- Keeps grit out of a robot arm's turntable without a rubbing seal.
- Datum: the underside of the rotating cover, which carries this part.
- Fixed drum: bore 166 mm, painted aluminium; its rim ends 1 mm below the datum.
- Rotating hub inside it: 140 mm across, reaching 10.8 mm down.
- The cover has twelve countersunk M4 screws on a 156 mm circle, which stand 8 mm out of its underside.
- Below the datum, the space between hub and drum is free for 31 mm, down to the drum's floor.
- Turns 170° each way at 30° a second; no load but its own weight and a chance touch on the drum.
- Dust, and the odd splash. One a year.

Grit can enter through the 1 mm slot under the cover. To stop it without a rubbing lip, this ring hangs inside the drum and makes the path turn downward through a narrow gap.

Its outside is 165.2 mm, so 0.4 mm remains to the drum all round. It is 10 mm high and overlaps the drum's bore by 9 mm. Dry, this gap stops only grains over 0.4 mm; finer grit and water would fall through it into the drum. It is therefore filled with stiff, water-resistant grease, about 2 cm³, smeared round the ring's outside before it is lowered in. At 30° a second the grease drags only slightly. It holds the grit that it catches, so it is wiped off and renewed whenever the cover is lifted. Should it touch, acetal slides on the paint where a metal ring would score it. The lower outer edge has a 1 mm chamfer, which leads it into the drum.

The bore is 142 mm, 1 mm clear of the hub, because the screws locate the ring. Twelve M4 threads go right through on the 156 mm circle, with 2.6 mm of wall outside them. The screws use 8 mm of thread, ample for a part that carries only itself. It is turned from acetal, then drilled and tapped.

The part in CadQuery (millimetres):

```python
"""Labyrinth ring."""

import cadquery as cq

DRUM_BORE = 166
RING_FLUSH_R = 78
HUB_D = 140

ring = (
    cq.Workplane("XY")
    .circle(DRUM_BORE / 2 - 0.4)  # grease fills the gap of 0.4 to the drum
    .circle(HUB_D / 2 + 1)
    .extrude(-10)
    .faces("<Z")
    .edges(cq.selectors.RadiusNthSelector(-1))
    .chamfer(1)
    .faces(">Z")
    .workplane(origin=(0, 0, 0))
    .polarArray(RING_FLUSH_R, 0, 360, 12)
    .hole(4)
)

result = ring
```
